As the outer conductor of a male aerial plug to IEC 61169-2, this piece must be 9.5 mm across where it enters the receiver's socket and reach at least 9 mm beyond the housing. From the inside face of the housing's wall, taken as datum, a 9.8 mm hole runs forward for 3 mm through the plastic; the piece must neither turn in it nor pull out forwards under 40 N, and about 14 mm of diameter is free behind the wall. A nylon insulator, 8.05 mm thick and 4 mm long with a 9.5 mm lip behind it, is pressed in from the rear, and a 0.4 mm earth wire has to be soldered on beside that lip. Output is 30,000 a year.

Brass conducts, solders and turns well, so the sleeve is turned from free-cutting bar and nickel plated for a clean contact.

The front is 9.5 mm across, stands 10 mm out of the housing and has a 0.4 mm chamfer to find the socket. An 8 mm bore grips the insulator by 0.05 mm and leaves a wall of 0.75 mm.

Behind the front part, a knurl of 9.9 mm diameter and 2.5 mm length is pressed into the 9.8 mm hole and stops the sleeve from turning. A flange of 12.8 mm diameter and 0.8 mm thickness lies against the inside of the wall and takes the 40 N pull. A 0.8 mm hole in the flange, 5.7 mm from the axis, lies outside the insulator's lip and takes the earth wire for soldering.

The model, in OpenSCAD:

```openscad
// Plug sleeve; the flange's rear face is on z = 0 and the front points up z, so the inside face of the housing's wall is at z = 0.8.

$fn = 96;

NOSE_H = 1.5;
COAX_D = 9.5;
COAX_BORE = 8;
COAX_OUT = 10;
COAX_LEAD = 0.4;
SHELL_H = 4.5;
PLUG_WALL = 1.5;
FLANGE_D = 12.8;
FLANGE_T = 0.8;
KNURL_D = 9.9;
KNURL_L = 2.5;
EARTH_HOLE = 0.8;
EARTH_AT = [-4, 4];
COAX_FOOT = SHELL_H - PLUG_WALL - FLANGE_T;
COAX_L = SHELL_H + NOSE_H + COAX_OUT - COAX_FOOT;
eps = 0.01;

module sleeve() {
    difference() {
        union() {
            cylinder(d = COAX_D, h = COAX_L - COAX_LEAD);
            translate([0, 0, COAX_L - COAX_LEAD])
                cylinder(d1 = COAX_D, d2 = COAX_D - 2 * COAX_LEAD, h = COAX_LEAD);
            // knurled, so that it can't turn in the shell
            cylinder(d = KNURL_D, h = FLANGE_T + KNURL_L);
            cylinder(d = FLANGE_D, h = FLANGE_T);
        }
        translate([0, 0, -eps])
            cylinder(d = COAX_BORE, h = COAX_L + 2 * eps);
        // the earth wire is soldered in here
        translate([EARTH_AT[0], EARTH_AT[1], -eps])
            cylinder(d = EARTH_HOLE, h = FLANGE_T + 2 * eps);
    }
}

sleeve();
```
